Each joint of a robot's levelling links has an eye about 100 mm across that is packed with grease for life. This part closes the eye's open side and keeps the outer bearing rings in their seat. The seat is 71.96 mm in diameter, and the outer ring ends 9 mm below the eye's face. A pin head of 58 mm stands in the middle, up to 3 mm below that face, and rocks against the eye. Eight M4 threads lie on an 85 mm circle. Nothing should stick out to catch cables or gloves. Side load is light, dust is constant, and 800 are needed a year.

One shape has to do two jobs: cover the hole and reach down to the bearing. I turn it from a C45 slug as a disc with a hollow spigot, drill it and zinc-plate it.

The spigot is 9 mm long, just enough to meet the outer ring. At 71.9 mm it slips into the bearing's own seat, so the cap centres itself. Inside it is bored to 64 mm, which leaves a wall of 4 mm and clears the rocking pin head by 3 mm all round. The bore stops at the level of the eye's face, so there are 3 mm over the head too.

The disc is 96 mm across, inside the eye's edge, and 8 mm thick. Half of that takes the M4 heads, which end flush, and the other half is left under them.

The model, in build123d:

```python
"""Link cap."""

import math
from types import SimpleNamespace as Sizes
from build123d import *

DOWN = (0, 0, -1)


def polar(radius, angle, centre=(0, 0)):
    return centre[0] + radius * math.cos(math.radians(angle)), centre[1] + radius * math.sin(math.radians(angle))


def bolt_circle(count, diameter, start=0, centre=(0, 0)):
    return [polar(diameter / 2, start + 360 * k / count, centre) for k in range(count)]


def on_level(points, z):
    return [(x, y, z) for x, y in points]


CLEARANCE = {3: 3.4, 4: 4.5, 5: 5.5, 6: 6.6, 8: 9, 10: 11, 12: 13.5, 16: 17.5, 20: 22}
COUNTERBORE = {4: 8, 6: 11, 8: 15, 10: 18, 12: 20, 16: 26, 20: 33}
LINK_CAP = Sizes(outside=[(71.9, 9), (96, 8)], bore=[(64, 9)], start=-9)
LINK_CAP_SCREWS = bolt_circle(8, 85, 0)


def outline(nodes):
    """A face bounded by tangents from node to node, with arcs at the corners and round the circles."""
    spots, count = [Vector(n[0], n[1]) for n in nodes], len(nodes)
    radii = [n[2] if len(n) == 4 else 0 for n in nodes]
    runs = []
    for k in range(count):
        j = (k + 1) % count
        span = spots[j] - spots[k]
        way = span.normalized().rotate(Axis.Z, math.degrees(math.asin((radii[k] - radii[j]) / span.length)))
        out = Vector(way.Y, -way.X)
        runs.append((spots[k] + out * radii[k], spots[j] + out * radii[j], way))
    turns = []
    for k, node in enumerate(nodes):
        (_, start, before), (end, _, after) = runs[k - 1], runs[k]
        if len(node) == 2:
            turns.append([start])
        elif len(node) == 4:
            sweep = math.degrees(math.atan2(before.cross(after).Z, before.dot(after))) % 360
            turns.append([start, spots[k] + (start - spots[k]).rotate(Axis.Z, sweep / 2), end])
        else:
            half = math.radians(before.get_angle(after)) / 2
            back = node[2] * math.tan(half)
            turns.append([start - before * back, start + (after - before).normalized() * node[2] * (1 / math.cos(half) - 1), start + after * back])
    edges = []
    for k, turn in enumerate(turns):
        assert (turn[0] - turns[k - 1][-1]).dot(runs[k - 1][2]) > 0, f"no room for the radius at {nodes[k]}"
        edges.append(Edge.make_line(turns[k - 1][-1], turn[0]))
        if len(turn) == 3:
            edges.append(Edge.make_three_point_arc(*turn))
    return Face(Wire(edges))


def spun(nodes, plane=Plane.XY):
    """A half section (radius, height) turned about a plane's normal."""
    return plane * Solid.revolve(Plane.XZ * outline(nodes), 360, Axis.Z)


def cut(*solids):
    add(list(solids), mode=Mode.SUBTRACT)


def drill(spots, way, *steps, lead=0, point=False):
    """Stepped holes from each spot; a step is (diameter, depth from the spot). lead chamfers the mouth, point leaves the drill's cone."""
    section, top = [(0, 0)], 0
    for diameter, depth in steps:
        section += [(diameter / 2, top), (diameter / 2, depth)]
        top = depth
    if lead:
        section[1:2] = [(steps[0][0] / 2 + lead, 0), (steps[0][0] / 2, lead)]
    cut(*[spun([*section, (0, top + 0.3 * diameter * point)], Plane(spot, z_dir=way)) for spot in spots])


def counterbore(spots, way, size, sink, depth):
    drill(spots, way, (COUNTERBORE[size], sink), (CLEARANCE[size], depth))


def stepped(steps, start, inside=False, edge=0.5):
    """The (radius, z) line of a turned outside or bore, with its sharp edges chamfered."""
    line, z, sign = [], start, -1 if inside else 1
    for k, (diameter, length) in enumerate(steps):
        radius = diameter / 2
        neck = inside and diameter == min(steps)[0]
        before, after = (sign * (diameter - steps[j][0]) > 4 * edge and not neck if 0 <= j < len(steps) else True for j in (k - 1, k + 1))
        line += [(radius - sign * edge, z), (radius, z + edge)] if before else [(radius, z)]
        z += length
        line += [(radius, z - edge), (radius - sign * edge, z)] if after else [(radius, z)]
    return line


def turned_lines(piece):
    """Outside and bore of a turned piece; a bore shorter than the piece is blind."""
    outside, bore = stepped(piece.outside, piece.start, edge=getattr(piece, "edge", 0.5)), stepped(piece.bore, piece.start, inside=True)
    if hasattr(piece, "nose"):
        outside[-2:] = [(outside[-2][0], outside[-1][1] - piece.nose[1]), (piece.nose[0] / 2, outside[-1][1])]
    if bore and bore[-1][1] < outside[-1][1]:
        bore[-2:] = [(bore[-2][0], bore[-1][1]), (0, bore[-1][1])]
    return outside, bore


def turned(piece):
    outside, bore = turned_lines(piece)
    closing = [] if bore and bore[-1][0] else [(0, outside[-1][1])]
    return spun(outside + closing + (bore[::-1] or [(0, piece.start)]))


thick = LINK_CAP.outside[1][1]
with BuildPart() as cap:
    add(turned(LINK_CAP))
    counterbore(on_level(LINK_CAP_SCREWS, thick), DOWN, 4, 4, thick)

result = cap.part
```
